A right-handed Tr 20 × 4 screw turning at 135 rpm drives this nut, which moves a hollow 32 mm push rod with 3 kN both ways, and 5.7 kN when an overload clutch slips at 10 N m. The nut slides in a tube of 42 mm bore; at the bottom a key strip, 8 mm wide with its inner face 16.6 mm from the axis, stops it from turning. The rod joins in front by a 28.5 mm pilot bore, 10.5 deep, and an M28 × 1.5 thread that ends 21 mm from its end face. A fixed grease nipple sits on the tube's right side, looking forward, 28° above the horizontal. The strip is fed in from the front, unseen. Build quantity is 400 a year.

Bronze runs on the steel screw and in the tube without a separate liner. The nut is 45 long, and its thread bears about 3,000 / 1,200 mm² = 2.5 MPa, low enough for slow wear.

The rear 25 mm form a flange of 41.5, which guides the nut in the tube. Its slot is 8.2 wide and 0.6 deeper than the strip needs. At the slip the strip pushes with 10 / 0.0186 = 540 N. The slot's front end widens by 2 mm a side over 6 mm, to find the strip.

The front 20 mm enter the rod: a 6 mm pilot centres it, and M28 × 1.5 pulls it. The run-out groove between them leaves 193 mm², at most 30 MPa in a pull at the slip. A 3 mm hole, halfway along the flange, leads grease to the thread only while it stands under the nipple, so the rod is stopped at 136 mm of stroke for the grease gun.

It is turned, then the slot is milled.

CAD program (CadQuery, mm):

```python
"""Travelling nut. The origin is on the screw's axis at the rear face; z looks forward, x to the right and y down."""

from math import cos, hypot, radians, sin, tan
import cadquery as cq

UNDER = 2.2
SLIP = 0.04  # play of a pilot, off the shaft
TUBE_BORE = 42
BOSS_ANGLE = 28
BOSS_WAY = (cos(radians(BOSS_ANGLE)), -sin(radians(BOSS_ANGLE)), 0)
GREASE_WAY = 3
STRIP_W = 8
STRIP_T = 4
STRIP_NOSE, STRIP_TAPER = 6, 2  # length and depth of the lead-in on the strip's rear end and on the nut's slot
STRIP_R = (TUBE_BORE**2 - STRIP_W**2) ** 0.5 / 2  # its back lies this far from the axis
SCREW_D = 20
SCREW_LEAD = 4
SCREW_FLANK = 15
NUT_BORE, NUT_MAJOR, FLANK_PLAY = 16, 20.5, 0.1
NUT_GAP = SCREW_LEAD / 2 + FLANK_PLAY - (NUT_MAJOR - SCREW_D + SCREW_LEAD / 2) * tan(radians(SCREW_FLANK))
NUT_L = 45
NUT_FLANGE = 25
NUT_D = TUBE_BORE - 0.5
NUT_SLOT_W, NUT_SLOT_R = STRIP_W + 0.2, STRIP_R - STRIP_T - 0.6
ROD_THREAD, ROD_PILOT, ROD_PILOT_L, ROD_GROOVE = 28, 28.5, 6, 4
ROD_SPIGOT = NUT_L - NUT_FLANGE


def broken(*corners):
    """A closed outline; a corner (a, b, c) is chamfered by c."""
    out = []
    for k, corner in enumerate(corners):
        if len(corner) == 2:
            out.append(corner)
            continue
        a, b, c = corner
        for other in (corners[k - 1], corners[(k + 1) % len(corners)]):
            far = hypot(other[0] - a, other[1] - b)
            out.append((a + (other[0] - a) * c / far, b + (other[1] - b) * c / far))
    return out


def radial(outline):
    return broken(*[(d / 2, *rest) for d, *rest in outline])


def groove_turn(root_r, mouth_r, root_w, flank, lead):
    """One turn of a right-handed trapezoidal groove, centred on +x at z = 0."""
    mouth_w = root_w + 2 * abs(mouth_r - root_r) * tan(radians(flank))
    path = cq.Wire.makeHelix(lead, lead, root_r)
    return (
        cq.Workplane("XZ")
        .polyline([(root_r, -root_w / 2), (mouth_r, -mouth_w / 2), (mouth_r, mouth_w / 2), (root_r, root_w / 2)])
        .close()
        .sweep(path, isFrenet=True)
    )


def spigot(z):
    """Pilot, run-out and thread that enter the rod, from a shoulder at z."""
    return [(ROD_PILOT - SLIP, z), (ROD_PILOT - SLIP, z + ROD_PILOT_L), (ROD_THREAD - UNDER, z + ROD_PILOT_L), (ROD_THREAD - UNDER, z + ROD_PILOT_L + ROD_GROOVE),
            (ROD_THREAD, z + ROD_PILOT_L + ROD_GROOVE), (ROD_THREAD, z + ROD_SPIGOT, 1)]


NUT = [(NUT_BORE, 0, 1), (NUT_D, 0, 1), (NUT_D, NUT_FLANGE, 1), *spigot(NUT_FLANGE), (NUT_BORE, NUT_L, 1)]

nut = cq.Workplane("XZ").polyline(radial(NUT)).close().revolve(360, (0, 0, 0), (0, 1, 0))

turn = groove_turn(NUT_MAJOR / 2, NUT_BORE / 2 - 0.2, NUT_GAP, SCREW_FLANK, SCREW_LEAD).rotate((0, 0, 0), (0, 0, 1), 90)
turns = [turn.translate((0, 0, SCREW_LEAD * (k + 0.25))).val() for k in range(-1, NUT_L // SCREW_LEAD + 2)]
nut = cq.Workplane(obj=nut.val().cut(*turns)).clean()

# the strip's slot, flared in front
side = [(NUT_SLOT_W / 2, 0), (NUT_SLOT_W / 2, NUT_FLANGE - STRIP_NOSE), (NUT_SLOT_W / 2 + STRIP_TAPER, NUT_FLANGE)]
slot = (
    cq.Workplane("XZ", origin=(0, NUT_SLOT_R, 0))
    .polyline([*side, *[(-x, z) for x, z in side[::-1]]])
    .close()
    .extrude(-2 * STRIP_T)
)
nut = nut.cut(slot)

# leads grease to the thread; it lies under the nipple at 136 of stroke
grease_way = (
    cq.Workplane(cq.Plane(origin=(0, 0, NUT_FLANGE / 2), normal=BOSS_WAY))
    .circle(GREASE_WAY / 2)
    .extrude(NUT_D)
)
nut = nut.cut(grease_way)

result = nut
```
